A short link turns the disc valve of an orbital motor in step with its star. The star's centre circles 2.5 mm off the disc's axis, so the link rocks all the time. Distances run from the middle of its engagement in the star.

1. Star: inside spline, 12 teeth, module 2.5, 25° flanks, profile shift 0.3, 28 mm inner and 33 mm outer diameter.
2. Disc: inside spline, 12 teeth, module 1.5, 25° flanks, 16.8 and 20.4 mm, engaged 26 mm to the rear. Its tooth spaces stand in line with the star's, which times the valve.
3. Between them is a fixed plate with a 22 mm hole, from 4.5 to 18.5 mm to the rear. It is fitted over the link's disc end.
4. In front lie a loose ring, from 4.5 mm on, and inside it the 12 mm end of another shaft, from 4.1 mm on. They limit its travel.
5. The disc drags with up to about 20 N·m.
6. Oil up to 80 °C; the star orbits up to 1,440 times a minute.

Over 26 mm an offset of 2.5 mm tilts the link by 5.5°, and straight teeth would bear on their ends only. Both heads therefore have barrelled teeth. Each flank has 0.15 mm of play in the middle and about 0.45 mm at the ends, so the tilted tooth touches about half way out.

The heads are only 6 mm long, which is enough for 20 N·m and fits in front of the plate. Tip diameters are 32 and 19.5 mm, and the smaller head passes the plate's 22 mm hole.

The neck is 14 mm thick. That is just below the small head's tooth roots, at 14.25 mm, so the hob can run out freely. It carries 16 × 20 N·m / (π × 14³) = 37 MPa and clears the plate while it swings.

I turn the blank from 20MnCr5, hob both splines and case-harden them, since the teeth slide at every orbit. The second spline is hobbed with its teeth in line with the first's: the disc turns 60° in an orbit, so each degree between them shifts the valve's timing by 6° of the orbit. The tips' ends are chamfered by 0.8 mm.

The part in FreeCAD (millimetres):

```python
"""Valve drive."""

import math

import FreeCAD as App
import Part
from FreeCAD import Vector

TEETH, FLANK = 12, 25
BIG, SMALL = 2.5, 1.5  # modules
TIP = {BIG: 32, SMALL: 19.5}
SHIFT = {BIG: 0.3, SMALL: 0}  # profile shift, as in the star's and the disc's splines
THIN, CROWN = 0.15, 0.3  # play a flank in a head's middle, and more at its ends: tilted, the barrelled teeth bear half way out
DRIVE_HEAD = 6
DRIVE_NECK = 14
TOOTH_CHAMFER = 0.8
DRIVE_SPAN = 26
FLIP = App.Rotation(Vector(1, 0, 0), 180)


def polar(r, angle):
    return Vector(r * math.cos(math.radians(angle)), r * math.sin(math.radians(angle)), 0)


def spline(m, outside, inside, thin=0.0):
    """Twelve involute teeth between two diameters, each flank set back by thin."""
    pitch, flank = m * TEETH / 2, math.radians(FLANK)
    radii = (inside / 2, (inside + outside) / 4, outside / 2)
    rolls = [math.acos(min(pitch * math.cos(flank) / r, 1)) for r in radii]
    thick = (math.pi / 2 + 2 * SHIFT[m] * math.tan(flank) - 2 * thin / m) / TEETH + math.tan(flank) - flank
    halves = [math.degrees(thick - math.tan(a) + a) for a in rolls]
    arcs = []
    for k in range(TEETH):
        mid, step = 360 * k / TEETH, 360 / TEETH
        rising, falling = ([polar(r, mid + side * h) for r, h in zip(radii, halves)] for side in (-1, 1))
        arcs += [
            Part.Arc(*rising),
            Part.Arc(rising[2], polar(radii[2], mid), falling[2]),
            Part.Arc(*falling[::-1]),
            Part.Arc(falling[0], polar(radii[0], mid + step / 2), polar(radii[0], mid + step - halves[0])),
        ]
    return Part.Wire([arc.toShape() for arc in arcs])


def root_of(m):
    return m * (TEETH - 2.5 + 2 * SHIFT[m])


def head_blank(m, length):
    """A splined head as turned, about its middle."""
    blank = Part.makeCylinder(TIP[m] / 2, length, Vector(0, 0, -length / 2))
    rims = [e for e in blank.Edges if isinstance(e.Curve, Part.Circle)]
    blank = blank.makeChamfer(TOOTH_CHAMFER, rims)
    # the seam lies in a gap between teeth
    return blank.rotated(Vector(0, 0, 0), Vector(0, 0, 1), 180 / TEETH)


def crowned(share):
    """A flank's play at this share of the way from a head's middle to its end."""
    return THIN + CROWN * share**2


def crowned_head(m, length):
    half = length / 2
    reach = 1.01
    sections = [
        spline(m, TIP[m] + 0.2, root_of(m), crowned(share)).translated(Vector(0, 0, share * half))
        for share in (-reach, 0, reach)
    ]
    teeth = Part.makeLoft(sections, True, False, False, 8)
    return teeth.common(head_blank(m, length))


modules = (BIG, SMALL)
length = DRIVE_HEAD
span = DRIVE_SPAN
neck = DRIVE_NECK

part = Part.makeCylinder(neck / 2, span)
for m, place in zip(modules, (App.Placement(), App.Placement(Vector(0, 0, span), FLIP))):
    part = part.fuse(crowned_head(m, length).transformed(place.toMatrix()))

result = part
Part.show(result)
```
